Between a robot's carriage and the arm plate that carries its cable box, 40 mm of height is missing. This part fills it. One per machine, 150 a year.

Datum: the middle of two M8 threads in the carriage plate, 56 mm apart along the track. The arm plate above is 6 mm thick and has two matching 9 mm holes; long screws pass through everything.

Box, cables and their chain weigh about 12 kg and hang 125 mm outboard of the datum. The carriage's edge is 32 mm outboard, a gearbox plate begins 96 mm inboard, and the riser's foot begins 55 mm away along the track.

It stands in the open and gets splashed. For the machine's earthing, the faces where it meets the carriage plate and the arm plate must stay bare metal.

The hanging box pulls with 12 × 9.81 × 0.125 = 15 N m, so the spacer needs a broad foot more than strength. At 50 mm wide it puts its edge 25 mm from the screws. The box tips about that edge, 100 mm from its weight, so the screws hold against only 12 × 9.81 × 0.1 / 0.025 = 470 N between them. It is 90 mm long, 17 mm beyond each screw, and stays inside all three neighbours.

A solid block is the cheapest form. It is a length sawn from bright S235 flat, 50 × 40, whose drawn faces already give the 40 mm height. Two 9 mm holes are drilled through in a jig. Then it is tumbled and painted against splashes, with its top and bottom masked, as they must stay bare for the earthing. A tube or a folded bracket would save a kilogram where nobody needs it.

CAD program (build123d, mm):

```python
"""Chain spacer."""

from collections import namedtuple
from build123d import *

AXES = {"+X": Vector(1, 0, 0), "-X": Vector(-1, 0, 0), "+Y": Vector(0, 1, 0), "-Y": Vector(0, -1, 0), "+Z": Vector(0, 0, 1), "-Z": Vector(0, 0, -1)}
PITCH = {3: 0.5, 4: 0.7, 5: 0.8, 6: 1, 8: 1.25, 10: 1.5, 12: 1.75, 16: 2, 20: 2.5}
CLEAR = {3: 3.4, 4: 4.5, 5: 5.5, 6: 6.6, 8: 9, 10: 11, 12: 13.5, 16: 18}
Holes = namedtuple("Holes", "axis points d depth kind pitch", defaults=("drill", None))


def direction(axis):
    """An axis by its name, or any other way."""
    return AXES[axis] if isinstance(axis, str) else Vector(axis).normalized()


def facing(axis, at=(0, 0, 0)):
    """The plane through a point that looks along an axis."""
    return Plane(at, x_dir=(0, 1, 0) if axis in ("+X", "-X") else (1, 0, 0) if axis in AXES else None, z_dir=direction(axis))


def both(size):
    return (-size, size)


def tap_drill(holes):
    return round(holes.d - (holes.pitch or PITCH[holes.d]) + 1e-6, 1)


def drilled_depth(holes):
    return holes.depth + (2 * (holes.pitch or PITCH[holes.d]) if holes.kind == "tap" else 0)


BEAM_H = 200
BEAM_Z = 48
BEAM_TOP = BEAM_Z + BEAM_H
BLOCK_TOP = 45
SEAT_T = 22
RAIL_Z = BEAM_TOP + SEAT_T
JunctionBox = namedtuple("JunctionBox", "x y z w l h")  # middle, underside, sizes
CARRIAGE_BOX = JunctionBox(-275, -298, 379, 150, 120, 129)
SPACER_W = 50
SPACER_L = 90
SPACER_HOLES = 56
CARRIAGE_T = 24
CARRIAGE_Z = RAIL_Z + BLOCK_TOP + CARRIAGE_T


def block(x, y, z, mode=Mode.ADD):
    """A block between two sizes on each axis."""
    add(Solid.make_box(*(max(s) - min(s) for s in (x, y, z)), Plane((min(x), min(y), min(z)))), mode=mode)


def outline(corners, plane=Plane.XY):
    """A face through (u, v) or (u, v, corner radius)."""
    face = Face(Wire.make_polygon([c[:2] for c in corners]))
    for c in corners:
        if len(c) > 2:
            face = face.fillet_2d(c[2], [face.vertices().sort_by_distance((*c[:2], 0))[0]])
    return plane * (face if face.normal_at().Z > 0 else -face)


def spun(corners):
    return Solid.revolve(outline(corners, Plane.XZ), 360, Axis.Z)


def drill(*groups):
    """Threads are plain, at their major diameter; a blind one is drilled two pitches deeper. A blind reamed hole ends in the drill's point."""
    tools = []
    for g in groups:
        steps = [(g.d / 2, -g.depth), (tap_drill(g) / 2, -g.depth), (tap_drill(g) / 2, -drilled_depth(g))] if g.kind == "tap" else [(g.d / 2, -g.depth)]
        tool = spun([(0, 0), (g.d / 2, 0), *steps, (0, steps[-1][1] - 0.3 * g.d * (g.kind == "ream"))])
        tools += [facing(g.axis, p).location * tool for p in g.points]
    add(tools, mode=Mode.SUBTRACT)


SPACER_H = CARRIAGE_BOX.z - CARRIAGE_Z
SPACER_DRILLED = Holes("+Z", [(0, y, SPACER_H) for y in both(SPACER_HOLES / 2)], CLEAR[8], SPACER_H)

with BuildPart() as p:
    block(both(SPACER_W / 2), both(SPACER_L / 2), (0, SPACER_H))
    drill(SPACER_DRILLED)

result = p.part
```
